This cover closes a controller worn on the back of the hand and carries its display. Positions are x to the wrist, y to the little finger, from the housing's front thumb-side corner; heights are from the cover's underside.

- Housing outline (x, y): (0, 0), (27.7, 0), (27.7, −3.3), (32.4, −3.3), (55, 25), (55, 70), (0, 70).
- Housing posts end 4 mm below, at (4.9, 32), (4.9, 65.1), (50.1, 65.1), (33, 5.2). M2 screws rise 4 mm out of them. The housing's walls are 1.6 thick.
- A loose band, 2.4 thick, lies between housing and cover, open in the middle for display and light bar. It has 6.6 holes in line with the posts, by which the cover locates it.
- Display board 27.8 × 27.3, centred at (30.2, 31), upper face 4.4 below; holes 23.8 × 23.3 apart for 2 × 6 tapping screws, board 1.2 thick. Glass on it: 19.3 × 26.7 × 2.3. Picture about 11 × 22, centred at (28.2, 31). A 3 mm foam gasket round it, pressed to 2.1, seals the glass to the cover.
- A clear light bar, 18 × 2, comes up flush at (37, 52.7) and is held here.
- A frame glued on top has 2.6 pegs, 1.6 long, at (21, 53) and (42.5, 31).
- Sweat, drizzle, daily handling; 200 a year.

The top is what hirers see, so it should carry no screws. I print the lid in PETG, top down: the visible face comes off the bed and everything else grows from it.

The plate is 2 mm thick. Four 6 mm bosses reach down to the posts and hold threaded inserts. Their holes run 4.6 mm deep, which leaves 1.4 mm of closed plastic above the screws.

The display hangs from four 4.2 mm bosses with 1.6 mm pilot holes. Flats on them keep 0.55 mm off the glass. The cut that makes these flats is 27.8 mm long, which clears the glass by 0.55 mm at its ends too and leaves the post boss at (33, 5.2) whole. A cut of twice the glass's width, 53.4 mm, would take all of that boss beyond y = 4.3 over the lower 2.45 mm; the 3 mm insert there would keep a full wall over only 0.55 mm and wouldn't hold. The 12.5 × 23.5 mm opening flares by 1.4 mm toward the top, so the picture can be read at a slant.

The light bar's slot leaves 0.2 mm for glue at both ends and on one side; on the other it lies against a 1.6 mm rib, 4 mm deep, which gives the glue a long face. Glue all round also keeps drizzle out.

The part in CadQuery (millimetres):

```python
"""Lid."""

import cadquery as cq

WALL = 1.6  # of the housing, and of the rib for the light guide
PLAY = 0.3  # between printed faces that only pass each other
BOND = 0.2  # gap that glue fills
LEAD_IN = 0.3
INSERT_D = 3
BOSS_D = 6
LID_SCREW_L = 8
DISPLAY_SCREW_L = 6
BOX_L, BOX_W = 55, 70
STEP_X, STEP_Y, STEP_END, FACET_Y = 27.7, -3.3, 32.4, 25
BOX_CORNERS = [(0, 0, 2), (STEP_X, 0, 0.4), (STEP_X, STEP_Y, 1.8), (STEP_END, STEP_Y, 3), (BOX_L, FACET_Y, 4), (BOX_L, BOX_W, 4), (0, BOX_W, 4)]  # x, y, radius
SHELL_H, BAND_H, LID_T = 26.6, 2.4, 2
LID_Z = SHELL_H + BAND_H
POST_IN = WALL + PLAY + BOSS_D / 2  # the lid's bosses pass through the band and locate both between the walls
POSTS = [(POST_IN, 32), (POST_IN, BOX_W - POST_IN), (BOX_L - POST_IN, BOX_W - POST_IN), (33, 5.2)]
POST_H = 25
POST_SEAT = 21
WINDOW_X = 28.2
WINDOW_Y = 31
LAMP_X = 37
LAMP_Y = 52.7
BEZEL_PEGS = [(21, 53), (42.5, WINDOW_Y)]
PEG_D = 2.6
GUIDE_T = 2
GUIDE_TOP = 18
OLED_L, OLED_W, OLED_T, OLED_HOLE_IN = 27.8, 27.3, 1.2, 2
GLASS_L, GLASS_W, GLASS_T = 19.3, 26.7, 2.3
VIEW_L, VIEW_W, VIEW_FLARE = 12.5, 23.5, 1.4
GASKET_SET = 2.1
OLED_X, OLED_Z = WINDOW_X + 2, LID_Z - GASKET_SET - GLASS_T - OLED_T
OLED_HOLES = [(i * (OLED_L / 2 - OLED_HOLE_IN), j * (OLED_W / 2 - OLED_HOLE_IN)) for i in (-1, 1) for j in (-1, 1)]
OLED_BOSS_D, OLED_PILOT, TIP_ROOM, GLASS_ROOM = 4.2, 1.6, 0.6, 0.55


def bores(points, d, z0, z1):
    """Holes along z at the points, as a tool to cut with."""
    return cq.Workplane("XY", origin=(0, 0, z0)).pushPoints(points).circle(d / 2).extrude(z1 - z0)


boss_z, oled_z = POST_H - LID_Z, OLED_Z + OLED_T - LID_Z
oled_holes = [(OLED_X + x, WINDOW_Y + y) for x, y in OLED_HOLES]

lid = cq.Workplane("XY").polyline([c[:2] for c in BOX_CORNERS]).close().extrude(LID_T)
for x, y, radius in BOX_CORNERS:
    lid = lid.edges("|Z").edges(cq.selectors.NearestToPointSelector((x, y, LID_T / 2))).fillet(radius)
lid = lid.faces(">Z").edges().chamfer(LEAD_IN)

posts = cq.Workplane("XY").pushPoints(POSTS).circle(BOSS_D / 2).extrude(boss_z)
lid = lid.union(posts).faces("<Z").edges().chamfer(LEAD_IN)
lid = lid.cut(bores(POSTS, INSERT_D, boss_z, boss_z + LID_SCREW_L - (POST_H - POST_SEAT) + TIP_ROOM))

oled_bosses = cq.Workplane("XY").pushPoints(oled_holes).circle(OLED_BOSS_D / 2).extrude(oled_z)
lid = lid.union(oled_bosses)
lid = lid.cut(bores(oled_holes, OLED_PILOT, oled_z, oled_z + DISPLAY_SCREW_L - OLED_T + TIP_ROOM))

# flats on these bosses clear the display's glass; no longer in y than that takes, to spare the post boss at (33, 5.2)
glass = cq.Workplane("XY", origin=(OLED_X, WINDOW_Y, oled_z)).box(
    GLASS_L + 2 * GLASS_ROOM, GLASS_W + 2 * GLASS_ROOM, GLASS_T + GLASS_ROOM, centered=(True, True, False)
)
lid = lid.cut(glass)

window = cq.Workplane("XY", origin=(WINDOW_X, WINDOW_Y, 0)).rect(VIEW_L, VIEW_W).extrude(LID_T)
window_rim = cq.selectors.BoxSelector(
    (WINDOW_X - VIEW_L, WINDOW_Y - VIEW_W, 0), (WINDOW_X + VIEW_L, WINDOW_Y + VIEW_W, 2 * LID_T)
)
lid = lid.cut(window).faces(">Z").edges(window_rim).chamfer(VIEW_FLARE)

# rib to which the light guide is glued
rib = cq.Workplane("XY", origin=(LAMP_X, LAMP_Y + GUIDE_T / 2, boss_z)).box(
    GUIDE_TOP, WALL, -boss_z, centered=(True, False, False)
)
lid = lid.union(rib)

# the guide's glue seals this slot all round
slot = (
    cq.Workplane("XY", origin=(LAMP_X, LAMP_Y - BOND / 2, 0))
    .rect(GUIDE_TOP + 2 * BOND, GUIDE_T + BOND)
    .extrude(LID_T)
)
lid = lid.cut(slot).cut(bores(BEZEL_PEGS, PEG_D + 2 * PLAY, 0, LID_T))

result = lid
```
